This is the middle side piece of a transport platform's deck frame. It joins the front and rear corner pieces and helps to carry the electronics housing. Datum: platform centre at floor level, x along travel, y outward, z up; sizes in mm.

- Deck top at z 212; stay above z 40.
- Corner pieces meet it at x ±100. Dowels at (y, z): Ø10 × 40 at (104, 56); Ø6 × 20 at (165, 204.5) and (259, 204.5).
- Housing: 230 square, standing at z 66, with M5 screws at (±55, 101). Its switch, charge socket and cable gland, at x ±35 and z 115 to 175, must stay reachable from outside.
- Stop-button bracket: seat facing down at z 197, M5 screws at (±45, 276), 6.4 locating holes at (±45, 240). It leaves a gap 72 wide round x 0.
- Loads: 96 Nm of lengthwise bending; 250 N down on the button at y 338.
- Ten a year, for dry indoor use. The printer takes 400 × 350.

The bending sets the form: a 15 mm deck on top and a 20 mm thick ledge at the bottom, joined by the cage wall. Their middles are 148.5 mm apart, so 96 Nm becomes about 650 N of push in the deck and pull in the ledge.

I print it in PETG, deck down. The deck comes out flat and the pull runs along the layers.

The ledge also carries the housing, on M5 inserts. A rounded window in the cage wall leaves the switch, socket and gland within reach. The deck has large rounded openings to save material. A strut slopes from under its tip down to the cage and supports the overhang; it passes through the bracket's 72 mm gap.

Two printed pegs, 6 mm across and 5 mm long, locate the stop bracket, and two M5 inserts hold it. Their holes are 12 mm deep, so 3 mm of deck stays closed above them. Dowel holes are 0.3 mm oversize for glue.

The part in CadQuery (millimetres):

```python
"""Frame wing. Two pegs and two inserts under its tip take the stop holder"""

import cadquery as cq

WHEEL_Y = 319
LEAD_IN = 0.5
GLUE_GAP = 0.3
INSERT_L = {4: 8, 5: 9, 6: 12}
DECK_Z, DECK_T, DECK_EDGE = 212, 15, 6
DECK_OUTLINE = [(485, 0), (481, 55), (469, 110), (451, 165), (437, 193), (410, 207), (370, 208), (310, 208), (250, 209), (200, 218), (150, 243), (100, 273), (50, 296), (0, 304)]
WELL = [(132, 0), (131, 55), (127, 95), (116, 118), (93, 128), (50, 131), (0, 132)]
WING_OPENING = [(0, 243), (22, 237), (46, 218), (68, 189), (77, 166), (66, 154), (35, 152), (0, 152)]
SLANT_OPENING = [(56, 262), (66, 263), (100, 245), (150, 215), (200, 195), (232, 184), (237, 175), (208, 162), (172, 155), (142, 166), (104, 201), (72, 238)]
KEEL_Z, LEDGE_Z, CAGE_TOP = 46, 66, 205
CAGE_IN, CAGE_OUT, CAGE_CORNER, CAGE_CHINE, CAGE_EDGE = 117, 140, 42, 28, 7
FUNNEL_W, FUNNEL_H = 18, 9
FLOOR_OPENING = (216, 176, 6)  # within the ledge that the housing stands on
CAGE_SIDE_WINDOW = [(0, 188), (32, 187), (54, 174), (55, 142), (46, 112), (24, 99), (0, 97)]
WING_STRUT = [(128, 77, 50, 16, 90), (158, 92, 23, 14, 58), (195, 119, 17, 13, 50), (240, 157, 17, 13, 45), (264, 182, 23, 13, 28), (275, 201, 38, 17, 0)]  # y, z, half width, half depth, slope
SEAM_X = 100
DOWELS = {6: 20, 10: 40}
CROSS_SEAM_DOWELS = [(104, 56, 10), (165, 204.5, 6), (259, 204.5, 6)]  # y, z, d
HOUSING_SCREWS = (110, 202)
HOLDER_Z = DECK_Z - DECK_T
HOLDER_FIX_X = 45
HOLDER_SCREW_Y = 276
HOLDER_PEG_Y = 240
HOLDER_PEG = (6, 5)


def insert_holes(m, points, z, way):
    """The blind holes of heat-set inserts, with room for the screws' tips, up (1) or down (-1) from z."""
    return (
        cq.Workplane(origin=(0, 0, z))
        .pushPoints(points)
        .circle((m + 1) / 2)
        .extrude(way * (INSERT_L[m] + 3))
    )


def spline_prism(points, workplane, depth):
    """A closed curve through the points, extruded: the middle lap of three, which has no kink where it closes."""
    laps = cq.Edge.makeSpline([cq.Vector(x, y, 0) for x, y in 3 * (points[2:] + points[:2]) + [points[2]]])
    steps = 3 * len(points)
    lap = [laps.positionAt((1 + k / steps) / 3) for k in range(steps)]
    return workplane.spline(lap, periodic=True, makeWire=True).extrude(depth)


def rounded_rect(width, height, corner):
    return cq.Sketch().rect(width, height).vertices().fillet(corner)


def both_x(points):
    return points + [(-x, y) for x, y in points[::-1] if x]


def both_y(points):
    return points + [(x, -y) for x, y in points[::-1] if y]


def deck():
    openings = [both_y(both_x(WELL)), both_x(WING_OPENING)]
    openings += [[(s * x, y) for x, y in SLANT_OPENING] for s in (1, -1)]
    body = spline_prism(both_y(both_x(DECK_OUTLINE)), cq.Workplane(origin=(0, 0, DECK_Z)), -DECK_T)
    for o in openings:
        body = body.cut(spline_prism(o, cq.Workplane(origin=(0, 0, DECK_Z)), -DECK_T))
    return body.faces("|Z").edges().fillet(DECK_EDGE)


def cage_room():
    """What the housing needs free, with its funnel-shaped mouth."""
    sections = [
        rounded_rect(2 * (CAGE_IN + w), 2 * (CAGE_IN + w), CAGE_CORNER + w).moved(cq.Location((0, 0, z)))
        for w, z in ((0, LEDGE_Z), (0, CAGE_TOP - FUNNEL_H), (FUNNEL_W, CAGE_TOP))
    ]
    return cq.Workplane().placeSketch(*sections).loft(ruled=True)


def cage():
    keel = cq.Workplane(origin=(0, 0, KEEL_Z))
    floor_opening = keel.placeSketch(rounded_rect(*FLOOR_OPENING)).extrude(LEDGE_Z - KEEL_Z, combine=False)
    return (
        cq.Workplane(origin=(0, 0, KEEL_Z))
        .placeSketch(rounded_rect(2 * CAGE_OUT, 2 * CAGE_OUT, CAGE_CORNER))
        .extrude(CAGE_TOP - KEEL_Z)
        .faces("<Z")
        .edges()
        .fillet(CAGE_CHINE)
        .cut(cage_room())
        .cut(floor_opening)
        .cut(spline_prism(both_x(CAGE_SIDE_WINDOW), cq.Workplane("XZ"), -2 * CAGE_OUT))
        .edges()
        .filter(lambda e: e.IsClosed())
        .fillet(CAGE_EDGE)
    )


def wing_strut():
    sections = [
        cq.Workplane(cq.Plane(cq.Location((0, y, z), (1, 0, 0), -slope))).ellipse(w, t).val()
        for y, z, w, t, slope in WING_STRUT
    ]
    return cq.Workplane(obj=cq.Solid.makeLoft(sections))


def between_seams():
    return cq.Workplane().box(2 * SEAM_X, WHEEL_Y, 2 * DECK_Z, centered=(True, False, False))


pegs = (
    cq.Workplane(origin=(0, 0, HOLDER_Z))
    .pushPoints(both_x([(HOLDER_FIX_X, HOLDER_PEG_Y)]))
    .circle(HOLDER_PEG[0] / 2)
    .extrude(-HOLDER_PEG[1])
    .faces("<Z")
    .edges()
    .chamfer(2 * LEAD_IN)
)

wing = (
    deck()
    .intersect(between_seams())
    .union(cage().intersect(between_seams()))
    .union(wing_strut())
    .cut(insert_holes(5, both_x([(HOUSING_SCREWS[0] / 2, HOUSING_SCREWS[1] / 2)]), LEDGE_Z, -1))
    .cut(insert_holes(5, both_x([(HOLDER_FIX_X, HOLDER_SCREW_Y)]), HOLDER_Z, 1))
    .union(pegs)
)

for x in (-SEAM_X, SEAM_X):
    for y, z, d in CROSS_SEAM_DOWELS:
        wing = wing.cut(
            cq.Workplane("YZ", origin=(x, y, z))
            .circle((d + GLUE_GAP) / 2)
            .extrude((DOWELS[d] + 2) / 2, both=True)
        )

result = wing
```
